- Two of these let a swinging bell's yoke turn in the building's bearings, one at each end.
- Datum: the end face of the yoke, a steel bar 30 mm thick and 28 mm deep there. The face has a central 16 mm reamed hole, 44 mm deep. The bar is 650 mm long, too long for the shop's lathe.
- Bearing: a plain bush of 24 mm bore and 30 mm length. It starts 1 mm from the end face, and up to 2 mm when the yoke has floated across. Beyond the bush 20 mm are free.
- Load: up to 450 N across the bearing, from the swinging weight and a snatch on the rope.
- Motion: rocking through about 55° each way, once a second.
- Greased by hand once a year, in damp air.
- Needed: 120 a year.

The journal has to run freely in the bush and stay fixed in the bar. It is C45 steel, turned from bar with spigot and journal in one chucking so that they share an axis, then parted off, faced and phosphated against the damp.

The journal is 23.95 mm, the middle of an e7 fit in the 24 mm bore, and 40 mm long. It covers the bush wherever the yoke floats and ends at least 8 mm beyond it. A 1.5 mm chamfer helps it into the bearing.

The spigot is 16.02 mm, a 0.02 mm press in the reamed hole, and 40 mm long, so 4 mm stay free at the bottom. Its end tapers by 0.5 mm over 2 mm to start the press straight.

A smooth spigot alone is not sure to stay fixed. A hole reamed to H7 may be as wide as 16.018 mm, which leaves a press of 0.002 mm, less than the roughness of the two surfaces. So a straight knurl of 0.5 mm pitch is rolled on it in the same chucking, from 8 to 24 mm from the shoulder. Raised to 16.2 mm across its crests, it bites 0.09 mm deep into the bar even in the widest hole; the smooth lengths on either side keep the spigot central.

Strength does not decide the size: 450 N at 17 mm from the face is 7.7 Nm, which gives 19 MPa in the spigot.

The part in FreeCAD (millimetres):

```python
"""Gudgeon."""

import FreeCAD as App
import Part
from FreeCAD import Vector

JOURNAL_D, JOURNAL_L, JOURNAL_EDGE = 23.95, 40, 1.5
SPIGOT_D, SPIGOT_L = 16, 40  # turned apart and pressed in, as the bar is too long for the lathe
SPIGOT_TIGHT = 0.02
SPIGOT_LEAD = (0.5, 2)
KNURL = (8, 24)  # from the shoulder; it bites into the bar
KNURL_D, KNURL_RIDGES = 16.2, 100  # across the crests; 0.5 pitch
RIDGE = 0.4  # across the corners of the square bar that forms each ridge

journal = Part.makeCylinder(JOURNAL_D / 2, JOURNAL_L)
top_edges = [e for e in journal.Edges if e.BoundBox.ZMin > JOURNAL_L / 2]
journal = journal.makeChamfer(JOURNAL_EDGE, top_edges)

spigot_r = (SPIGOT_D + SPIGOT_TIGHT) / 2
spigot = Part.makeCylinder(
    spigot_r, SPIGOT_L - SPIGOT_LEAD[1], Vector(0, 0, -SPIGOT_L + SPIGOT_LEAD[1])
)
lead = Part.makeCone(
    spigot_r - SPIGOT_LEAD[0], spigot_r, SPIGOT_LEAD[1], Vector(0, 0, -SPIGOT_L)
)

# Square bars sunk in the spigot, each with one corner out as a crest
ridge_x = (KNURL_D - RIDGE) / 2
ridge_z = -KNURL[1]
square = Part.makePolygon(
    [
        Vector(ridge_x + RIDGE / 2, 0, ridge_z),
        Vector(ridge_x, RIDGE / 2, ridge_z),
        Vector(ridge_x - RIDGE / 2, 0, ridge_z),
        Vector(ridge_x, -RIDGE / 2, ridge_z),
        Vector(ridge_x + RIDGE / 2, 0, ridge_z),
    ]
)
ridge = Part.Face(square).extrude(Vector(0, 0, KNURL[1] - KNURL[0]))
knurl = [
    ridge.rotated(Vector(0, 0, 0), Vector(0, 0, 1), (i + 0.5) * 360 / KNURL_RIDGES)
    for i in range(KNURL_RIDGES)
]

result = journal.multiFuse([spigot, lead] + knurl)
Part.show(result)
```
